On the roof of a robot's connector box stand a small circuit board and a battery pack that keeps the encoders alive. They need a lid that keeps out dust and hose water and comes off for a change of battery. From the centre of the roof's flat, which is 132 × 302 mm, the contents reach 52 mm to either side across its width, and 105 mm one way and 115 mm the other along its length. The pack is 66 mm high. M4 threads, 12 mm deep, wait at ±38 mm across and ±139 mm along. A foam gasket 5 mm thick lies under the rim, with 8.4 mm holes round the screws; it seals best when squeezed by about a third. Thirty lids are needed each year.

Thirty lids a year do not pay for a mould, so this one is printed in PA12 powder, which needs no supports inside the deep hollow. The room inside is 118 × 250 mm and 86 mm high. That leaves 7 mm beside the contents, at least 10 mm at the ends and, with the gasket's height, 23 mm over the pack. Walls are 3 mm and the roof 4 mm.

The screws sit only at the two ends, 278 mm apart, so the long rims must press the foam without help. The 90 mm high walls stand directly on them and keep them straight. The rim itself is 5 mm thick and 128 × 300 mm overall.

Foam gives no feel for when to stop tightening. Four studs, 8 mm across and 3.3 mm long, reach through the gasket's holes and meet the box. They stop the squeeze at 1.7 of 5 mm, a third, and carry the screws' force.

The model, in FreeCAD:

```python
"""Battery cover, as it stands on the box: x runs across the roof's flat and y along it. z = 0 is the rim's underside, 3.3 mm above the roof."""

import FreeCAD as App
import Part
from FreeCAD import Vector

CLEARANCE = {3: 3.4, 4: 4.5, 5: 5.5, 6: 6.6, 8: 9, 10: 11, 12: 13.5, 16: 17.5, 20: 22}
BATTERY_COVER = (124, 300, 90)
GASKET_FITTED = 3.3
COVER_STUD = 8


def grid_of(xs, ys):
    return [(x, y) for x in xs for y in ys]


def rounded_box(long, wide, high, radius):
    """A box that stands centred on z = 0, with its upright edges rounded."""
    box = Part.makeBox(long, wide, high, Vector(-long / 2, -wide / 2, 0))
    uprights = [e for e in box.Edges if abs(e.CenterOfMass.z - high / 2) < 1e-6]
    return box.makeFillet(radius, uprights)


COVER_FEET = grid_of((-38, 38), (-139, 139))

long, wide, high = BATTERY_COVER
cover = rounded_box(long, wide - 44, high, 12)
cover = cover.makeFillet(7, [e for e in cover.Edges if abs(e.CenterOfMass.z - high) < 1e-6])

rim = rounded_box(long + 4, wide, 5, 12)
feet = [Part.makeCylinder(COVER_STUD / 2, GASKET_FITTED, Vector(x, y, -GASKET_FITTED)) for x, y in COVER_FEET]
cover = cover.multiFuse([rim] + feet).removeSplitter()

for x, y in COVER_FEET:
    cover = cover.cut(Part.makeCylinder(CLEARANCE[4] / 2, GASKET_FITTED + 7, Vector(x, y, -GASKET_FITTED - 1)))
cover = cover.cut(rounded_box(long - 6, wide - 50, high - 4, 9))

result = cover.removeSplitter()
Part.show(result)
```
